Design the body of the right head lamp of a sidewalk robot. It holds the lens in front and the LED board behind, and throws the light forward.

Datum: the middle of the LED row, in the plane of the nose's screw bosses; u outward, v up, in mm.
- Four LEDs, 22.7 apart, on a row whose top leans 7.6° outward. The board has a screw hole 44 from the middle at each end.
- The nose's opening has corners at (26, 58), (-14, 58) with radius 27, (-39, -61), and (17.5, -57.5) with radius 19.
- Bosses for 2.9 mm screws: (-50, -45), (-25, -73), (5, -71), (-37, 33).
- A stay from the frame meets the lamp 14 behind the datum plane, with screws at (-25, 31) and (20, 31).
- The lens is 2.5 thick and flush with the nose, whose surface runs 26 (top) to 30 (foot) ahead of the plane at the inner edge, 22 at the LEDs and 7 (top) to 13 (foot) at the outer edge.

Expect rain, and a 100 N push on the lens. 500 a year.

Reflectors, lens seat and mounts can all be one ABS moulding, in colour. Everything draws fore and aft, so the mould needs no slides.

Each LED shines through a 6.5 mm hole into its own cell, whose floor follows a curved trough. Solid material behind those curves would sink, so I hollow it out from the back and keep walls of about 2 mm, with 1 mm radii at their roots.

The front face lies one lens thickness under the nose's surface. A channel 1 mm wide and 1.5 mm deep runs round it for the glue that keeps rain out. The body has about 0.4 mm of room in the nose's opening.

Two thin ears reach the four bosses. They are all low or on the inner side, so a push near the top would tilt the lamp. Two posts 12 mm long therefore meet the stay. Two shorter ones, 5.5 mm, carry the board clear of the back.

The part in CadQuery (millimetres):

```python
"""Right lamp housing, in the robot's axes: x runs across, the nose points to -y, and z is up.
The brief's datum lies at (-200, -297, 573), with u along -x and v along z. The sizes below draw the left lamp, which is mirrored at the end."""

from math import acos, atan2, copysign, cos, radians, sin, sqrt, tan
import cadquery as cq

DRAFT = tan(radians(1.5))
CORNER_R, NOSE_FLARE = 55, 2
NOSE_ROWS = [(205, -328, 640, 224), (280, -333, 710, 230), (390, -339, 790, 237), (515, -342, 850, 241), (645, -341, 950, 241)]  # z, tip, bow radius, half width
SEAM_Z = 631
LAMP = [(226, SEAM_Z, 1.5), (186, SEAM_Z, 27), (161, 512, 1.8), (217.5, 515.5, 19)]
LAMP_CELLS = [(627.8, 596.8), (595.2, 573.8), (572.2, 551.3), (549.7, 515.3)]  # top and foot of each
LAMP_RIM, LAMP_HOLLOW, LAMP_GROOVE = 3.2, 21, (1.5, 1, 1.5)  # the lens's glue channel: inset, width, depth
REFLECTOR = [(45, 0), (-11, 0, 14), (-35, -45), (45, -45)]  # across the row of LEDs, and behind the cells' floor
LED_X, LED_Z, LED_PITCH, LED_LEAN = 200, 573, 22.7, 7.6
LAMP_FLOOR, LAMP_WALL, LENS_T = -297, 2, 2.5
LAMP_ROOT_R, CELL_R = LAMP_WALL / 2, 1.6  # at the roots of its walls, and in the cells' corners
LAMP_SCREWS = [(150, 528), (175, 500), (205, 502), (163, 606)]
LAMP_EARS = [[(144, 535, 5), (144, 494, 8), (211, 494, 5), (211, 520), (165, 517.5), (168, 535)], [(157, 612, 5), (157, 599, 4), (177.5, 584), (183.5, 612)]]
STAY_X = 197.5
STAY_Y = -283
STAY_Z = 604
STAY_POSTS = (-22.5, 22.5)
LAMP_BOARD_HOLE = 44
LAMP_POST = 5.5
CLEAR = {2: 2.4, 3: 3.4, 4: 4.5, 5: 5.5, 6: 6.6, 8: 9}


def outline(corners, inset=0.0):
    """A flat wire through corners (u, v) or (u, v, radius), drawn in by inset."""
    points = [cq.Vector(c[0], c[1]) for c in corners]
    after = points[1:] + points[:1]
    hand = copysign(1, sum(a.cross(b).z for a, b in zip(points, after)))
    runs = []
    for k, corner in enumerate(corners):
        come, go = (points[k] - points[k - 1]).normalized(), (after[k] - points[k]).normalized()
        at = points[k] + cq.Vector(-come.y - go.y, come.x + go.x) * (hand * inset / (1 + come.dot(go)))
        if len(corner) < 3 or not corner[2]:
            runs.append([at])
            continue
        radius, half = max(corner[2] - inset * hand * copysign(1, come.cross(go).z), 0.4), acos(come.dot(go)) / 2
        runs.append([at - come * (radius * tan(half)), at + (go - come).normalized() * (radius * (1 / cos(half) - 1)), at + go * (radius * tan(half))])
    edges = []
    for run, following in zip(runs, runs[1:] + runs[:1]):
        edges += [cq.Edge.makeThreePointArc(*run)] if len(run) > 1 else []
        edges.append(cq.Edge.makeLine(run[-1], following[0]))
    return cq.Wire.assembleEdges(edges)


def front(y):
    """The sketch plane across the robot at y: u is x, v is z."""
    return cq.Plane.XZ(origin=(0, y, 0))


def level(z):
    return cq.Plane.XY(origin=(0, 0, z))


def drawn(plane, *wires):
    """A workplane with flat wires laid on it, ready to extrude."""
    return cq.Workplane(plane).newObject([w.moved(cq.Location(plane)) for w in wires]).toPending()


def taper(*sections, ruled=True):
    """A loft through (plane, wire) pairs."""
    return cq.Workplane(obj=cq.Solid.makeLoft([wire.moved(cq.Location(plane)) for plane, wire in sections], ruled))


def bowed_plan(tip, bow, half, radius, end, inset=0.0, flare=0):
    """A plan with a bowed front at y = tip and round corners, whose sides run back to y = end."""
    centre_x, reach, lean = half - radius, radius - inset, radians(flare)
    centre = cq.Vector(centre_x, tip + bow - sqrt((bow - radius) ** 2 - centre_x ** 2))
    start = atan2(centre.y - tip - bow, centre_x)
    a, b, c = (centre + cq.Vector(cos(t), sin(t)) * reach for t in (start, (start - lean) / 2, -lean))
    d = cq.Vector(c.x + (end - c.y) * tan(lean), end)
    left = lambda p: cq.Vector(-p.x, p.y)
    arc, line = cq.Edge.makeThreePointArc, cq.Edge.makeLine
    return cq.Wire.assembleEdges([arc(left(a), cq.Vector(0, tip + inset), a), arc(a, b, c), line(c, d), line(d, left(d)), line(left(d), left(c)), arc(left(c), left(b), left(a))])


def drafted(corners, y0, y1, inset=0.0, slope=DRAFT):
    """A front-view outline that is true at y0 and grows by slope on its way to y1."""
    return taper((front(y0), outline(corners, inset)), (front(y1), outline(corners, inset - abs(y1 - y0) * slope)))


def seam(body, a, b):
    """The edges of body along which the faces of a and b meet."""
    skins = [cq.Compound.makeCompound(s.faces().vals()) for s in (a, b)]

    def on_both(edge):
        middle = cq.Vertex.makeVertex(*edge.positionAt(0.5).toTuple())
        return all(middle.distance(skin) < 0.01 for skin in skins)

    return body.edges().filter(on_both)


def body_form(t):
    return taper(*((level(z), bowed_plan(tip, bow, half, CORNER_R, -150 + t, t, NOSE_FLARE)) for z, tip, bow, half in NOSE_ROWS), ruled=False)


def along_lamp(v):
    """The point (x, z) that lies v above the middle of the row of LEDs."""
    return LED_X + v * sin(radians(LED_LEAN)), LED_Z + v * cos(radians(LED_LEAN))


LED_STEPS = [LED_PITCH * (k - 1.5) for k in range(4)]


def lamp_cell(top, foot, rim=LAMP_RIM):
    """One reflector cell: its upper inner corner sweeps round."""
    outer = lambda z: LAMP[3][0] + (LAMP[0][0] - LAMP[3][0]) * (z - LAMP[3][1]) / (LAMP[0][1] - LAMP[3][1]) - LAMP_RIM
    inner = lambda z: LAMP[2][0] + (LAMP[1][0] - LAMP[2][0]) * (z - LAMP[2][1]) / (LAMP[1][1] - LAMP[2][1]) + rim
    heel = max(foot, LAMP[3][1] + LAMP_RIM)
    return [(outer(top), top, CELL_R), (inner(top), top, LAMP[1][2] - LAMP_RIM if top > 620 else 4), (inner(foot), foot, CELL_R),
            (outer(heel), heel, LAMP[3][2] - LAMP_RIM if heel > foot else CELL_R)]


def reflector(t):
    """The trough that the cells' floors follow, grown by t."""
    lean = radians(LED_LEAN)
    axis = cq.Vector(sin(lean), 0, cos(lean))
    plane = cq.Plane(cq.Vector(LED_X, LAMP_FLOOR, LED_Z) - axis * 80, cq.Vector(cos(lean), 0, -sin(lean)), axis)
    return drawn(plane, outline(REFLECTOR, -t)).extrude(160)


def lamp_hollows():
    """The pockets behind the reflectors."""
    hollows, mouth = [], LAMP_FLOOR + 8
    beyond = cq.Workplane(front(LAMP_FLOOR - LAMP_HOLLOW)).center(LED_X, LED_Z).rect(200, 200).extrude(50)
    for top, foot in LAMP_CELLS:
        corners = [(x, z, r if r > 4 else 0) for x, z, r in lamp_cell(top, foot, LAMP_WALL - 0.4)]
        hollow = drafted(corners, LAMP_FLOOR - 30, mouth, 0.6, DRAFT / 2).cut(reflector(LAMP_WALL + 0.3))
        hollows.append(hollow.edges("not >Y").fillet(LAMP_ROOT_R).cut(beyond))
    return hollows


def add_post(housing, x, y, z, foot_r, top_r, d, depth):
    """A tapered post from the housing's back to y, with a screw hole in its end."""
    back = LAMP_FLOOR + LAMP_WALL
    post = cq.Solid.makeCone(foot_r, top_r, y - back, cq.Vector(x, back, z), cq.Vector(0, 1, 0))
    return housing.union(post).copyWorkplane(cq.Workplane("ZX", origin=(x, y, z))).pushPoints([(0, 0)]).hole(d, depth)


def make_left_lamp_housing():
    back, (inset, wide, deep) = LAMP_FLOOR + LAMP_WALL, LAMP_GROOVE
    form = body_form(LENS_T)
    block = drafted(LAMP, -335, back, 0.4 + 15 * DRAFT).intersect(form)
    ears = drawn(front(back), *(outline(ear) for ear in LAMP_EARS)).extrude(LAMP_WALL)
    housing = seam(block.union(ears), block, ears).filter(lambda e: abs(e.Center().y - LAMP_FLOOR) < 0.01).fillet(LAMP_ROOT_R)

    trough = reflector(0)
    for top, foot in LAMP_CELLS:
        walls = drafted(lamp_cell(top, foot), LAMP_FLOOR + 1, -335, 0.4, DRAFT / 2)
        housing = housing.cut(seam(walls.intersect(trough), walls, trough).fillet(LAMP_ROOT_R))

    groove = drawn(front(-335), outline(LAMP, inset), outline(LAMP, inset + wide)).extrude(-(335 + LAMP_FLOOR))
    housing = housing.cut(groove.cut(form.translate((0, deep, 0))))
    for hollow in lamp_hollows():
        housing = housing.cut(hollow)

    for v in (-LAMP_BOARD_HOLE, LAMP_BOARD_HOLE):
        x, z = along_lamp(v)
        housing = add_post(housing, x, back + LAMP_POST, z, 2.6, 2.5, 1.8, LAMP_POST)
    for u in STAY_POSTS:
        housing = add_post(housing, STAY_X + u, STAY_Y, STAY_Z, 3.2, 3, 2.3, 8)

    face = cq.Workplane(front(LAMP_FLOOR - 1))
    housing = housing.copyWorkplane(face).pushPoints([along_lamp(v) for v in LED_STEPS]).hole(6.5, LAMP_WALL + 2)
    return housing.copyWorkplane(face).pushPoints(LAMP_SCREWS).hole(CLEAR[3], LAMP_WALL + 2)


def make_right_lamp_housing():
    return make_left_lamp_housing().mirror("YZ")


result = make_right_lamp_housing()
```
